A gearbox drives a belt pulley through a jaw coupling. This part joins the gearbox to the pulley's housing and encloses the coupling. Datum: the side face of the pulley's housing and the shaft's axis.
- Pulley's housing: a 90 mm seat, 7.5 deep, and four M8 threads 58 mm along and 33 mm up or down from the axis. The face is 140 x 138.
- In the seat lies a ring, 70 x 90 x 2, on a bearing whose face is 7 mm deep. Hold it with 0.1 to 0.2 mm of play.
- Coupling: 80 mm across, from 3 mm inside the datum face to 82 mm outside it; it must turn freely.
- Gearbox: face 87 mm from the datum, body 115 mm across, pilot 80 x 4, four M10 threads, 18 deep, on a 100 mm circle.
- Torque 298 N m, and about 500 N m in a crash. Gearbox and motor hang on it with about 140 N m.
- 200 a year, indoors.

Two spigot fits must share one axis, and the shape goes from a square flange to a round neck. At 200 a year it is milled from a block of 6061-T6.

The bore is 84, so the coupling has 2 mm all round. At the gearbox's end a land 3.5 mm long closes to 80 and centres the pilot. At the other end the spigot is 89.97 across and 4.85 long, which leaves 0.15 mm to the ring.

The flange is 132 x 140 and 30 thick, with four sunk M8. The neck is 115 across, like the gearbox. Four M10 x 80 go in from the flange's side and reach 14 mm into the gearbox. Their heads lie in pockets that open into the bore, because there is no room for closed ones.

The tight spot is the neck: 2.5 mm of wall remains between the M10 holes and the bore, and 2 mm outside them.

The part in CadQuery (millimetres):

```python
"""Coupling housing. z = 0 is the face on the pulley's housing, z runs along the shaft's axis to the gearbox, and +x is up."""

import cadquery as cq

THREAD = {4: (0.7, 3.3, 4.5, 7, 8, 3), 5: (0.8, 4.2, 5.5, 8.5, 10, 4), 6: (1, 5, 6.6, 10, 11, 5), 8: (1.25, 6.8, 9, 13, 14, 6), 10: (1.5, 8.5, 11, 16, 18, 8)}
LEAD_IN = 0.5
SLIP = 0.03  # play of a spigot, taken off the shaft
BODY_W = 140
SIDE = BODY_W / 2
DRIVE_BEARING, BEARING_X = (40, 80, 18), 45
CLIP_FACE = SIDE - BEARING_X - DRIVE_BEARING[2]
SPIGOT_L = CLIP_FACE - 0.15
MOUNT_W = 140
MOUNT_H = 132
MOUNT_T = 30
MOUNT_R = 4
MOUNT_L = 87
MOUNT_SINK = 8.5
MOUNT_HOLES = [(s * 33, t * 58) for s in (-1, 1) for t in (-1, 1)]
HUB_D = 80
BEARING_SHIM = (70, 90, 2)
MOUNT_BORE, MOUNT_LAND, MOUNT_SEAT = HUB_D + 4, 3.5, (BEARING_SHIM[1], CLIP_FACE + LEAD_IN)  # room for the coupling, the land for the gearbox's pilot, and the spigot's seat in the drive housing
MOUNT_SPIGOT_D, MOUNT_SPIGOT_L = MOUNT_SEAT[0] - SLIP, SPIGOT_L - BEARING_SHIM[2]
GEAR_D = 115
GEAR_PILOT = (80, 4)
GEAR_PCD = 100
GEAR_SINK = 21


def half_section(contour):
    """The profile of a round piece, from (diameter, z) corners, to revolve about z."""
    return cq.Workplane("XZ").polyline([(d / 2, z) for d, z in contour]).close()


flange = cq.Workplane("XY").box(MOUNT_H, MOUNT_W, MOUNT_T, centered=(True, True, False)).edges("|Z").fillet(MOUNT_R)
barrel = cq.Workplane("XY").circle(GEAR_D / 2).extrude(MOUNT_L)
spigot = cq.Workplane("XY").circle(MOUNT_SPIGOT_D / 2).extrude(-MOUNT_SPIGOT_L).faces("<Z").edges().chamfer(LEAD_IN)

bore = half_section([
    (0, MOUNT_L),
    (GEAR_PILOT[0] + 2 * LEAD_IN, MOUNT_L),
    (GEAR_PILOT[0], MOUNT_L - LEAD_IN),
    (GEAR_PILOT[0], MOUNT_L - MOUNT_LAND),
    (MOUNT_BORE, MOUNT_L - MOUNT_LAND),
    (MOUNT_BORE, -MOUNT_SPIGOT_L),
    (0, -MOUNT_SPIGOT_L),
]).revolve(360, (0, 0, 0), (0, 1, 0))

housing = flange.union(barrel).union(spigot).cut(bore)

housing = (
    housing.copyWorkplane(cq.Workplane("XY", origin=(0, 0, MOUNT_T)))
    .pushPoints(MOUNT_HOLES)
    .cboreHole(THREAD[8][2], THREAD[8][4], MOUNT_SINK, MOUNT_T)
)

# the gearbox screws' heads lie in pockets that open into the bore
for angle in (45, 135):
    pocket = (
        cq.Workplane("XY", origin=(0, 0, GEAR_SINK))
        .slot2D(GEAR_PCD + THREAD[10][4], THREAD[10][4], angle)
        .extrude(-GEAR_SINK - MOUNT_SPIGOT_L)
    )
    housing = housing.cut(pocket)

housing = (
    housing.copyWorkplane(cq.Workplane("XY", origin=(0, 0, GEAR_SINK)))
    .polarArray(GEAR_PCD / 2, 45, 360, 4)
    .circle(THREAD[10][2] / 2)
    .cutBlind(MOUNT_L)
)

result = housing
```
